- Returns the left handle of a two-module circuit breaker to off after every trip and holds it there.
- Datum: the handle's pivot axis, seen from the right, with x up and y to the front.
- It sits on the handle's hub, 4.4 mm in diameter, in a gap of 4.05 mm between the middle wall and the handle's drum.
- The drum drives it by a 1.4 mm peg at (-3.6, -3.1) with the handle at off. The peg reaches 1.45 mm into the gap. Switching on turns it 85° clockwise about the axis.
- The other end rests on a fixed 2.6 mm post at (-9.9, -1.9), which crosses the whole gap.
- Torque: at least 5 Nmm at off, at most 20 Nmm at on.
- 10,000 switchings in a closed, dry housing.
- 300,000 a year.

The handle needs torque at both ends of an 85° swing, in a gap of 4.05 mm, so this is a torsion spring coiled from spring steel wire.

- **Wire and turns:** 0.5 mm wire in 5.6 turns of 5.5 mm mean diameter gives 206,000 x 0.5⁴/(64 x 5.5 x 5.6) = 6.5 Nmm per radian. Wound 60° at off it gives about 7 Nmm, and at on, 145°, about 16.5 Nmm.
- **Stress:** 32 x 16.5/(π x 0.5³) = 1,340 MPa, which calls for hard spring wire.
- **Fit on the hub:** the coil is 5.0 mm inside. Switching on tightens it to about 4.8 mm, still clear of the 4.4 mm hub.
- **Length:** the coil takes 3.5 mm of the gap. Its 0.54 mm pitch leaves room for the quarter turn that it gains at on.
- **Legs:** the 4 mm leg passes the peg by 1 mm, and the 10.5 mm leg passes the post by 1.3 mm.

The model, in build123d:

```python
"""Handle spring, drawn as it sits at off, already wound 60°.

Free, it has 1965° of coil, 5.67 mm in mean diameter: coil it to that, not to the drawn 2025°.
Z is the pivot axis and runs from the drum to the middle wall. Turned 260° counterclockwise about it,
the model lies in the brief's x and y.
"""

from math import cos, radians, sin
from build123d import *

HANDLE_SPRING = (0.5, 2.75, 0.54, 2025, 4, 10.5)


def polar(r, angle, about=(0, 0)):
    return about[0] + r * cos(radians(angle)), about[1] + r * sin(radians(angle))


def wire(path, diameter):
    with BuildPart() as part:
        with BuildSketch(Plane(path @ 0, z_dir=path % 0)):
            Circle(diameter / 2)
        sweep(path=path)
    return part.part


def torsion_spring(size, radius, pitch, wound, first, last):
    rise = pitch * wound / 360
    with BuildLine() as line:
        Line((radius, -first), (radius, 0))
        coil = Helix(pitch, rise, radius)
        Line(coil @ 1, (*polar(last, wound + 90, polar(radius, wound)), rise))
    return wire(line.wire(), size)


result = torsion_spring(*HANDLE_SPRING)
```
